- Keeps an M10 clamping bolt from touching the steel it passes through at the bottom of a reactor core. Contact along the bolt could close a loop round the core's flux, which induces about 1 V a turn.
- The holes are 13 mm in diameter, in line through a foot, a frame plate, the laminated yoke, another plate and another foot: 3 + 3 + 75 + 3 + 3 = 87 mm.
- Washers close the holes at both ends. The bolt must clamp the steel, not this piece.
- When the unit is hoisted, up to 700 N may press sideways on it from one 3 mm plate, should the joint slip.
- Up to 180 °C. 1,800 a year.

At about 1 V, any unbroken wall insulates, so the space between bolt and hole settles the section. An outside diameter of 12.5 mm slips into holes that may be slightly out of line, and a 10.5 mm bore passes an M10 bolt. That leaves a 1 mm wall.

Filament-wound glass-fibre tube with a class H epoxy resin keeps enough strength at 180 °C and is simply sawn to length; common resins soften well below that. If the joint slips in hoisting, 700 N on 3 x 12.5 mm is about 19 MPa of bearing pressure, which it can take.

The length is 86 mm, 0.5 mm short of the steel at each end. A tube longer than the stack would take the bolt's force itself and leave the sheets loose.

The model, in build123d:

```python
"""Lower tube."""

from build123d import *

STACK = 75
TIE_T = 3
TIE_Y = STACK / 2 + TIE_T
FOOT_T = 3
FOOT_Y = TIE_Y + FOOT_T
TUBE_D, TUBE_WALL = 12.5, 1
TUBE_SHORT = 0.5  # at each end, so that the bolt clamps the stack
ON_Z = (Align.CENTER, Align.CENTER, Align.MIN)
d = TUBE_D
bore = TUBE_D - 2 * TUBE_WALL
height = 2 * (FOOT_Y - TUBE_SHORT)

with BuildPart() as disc:
    Cylinder(d / 2, height, align=ON_Z)
    Hole(bore / 2)

result = disc.part
```
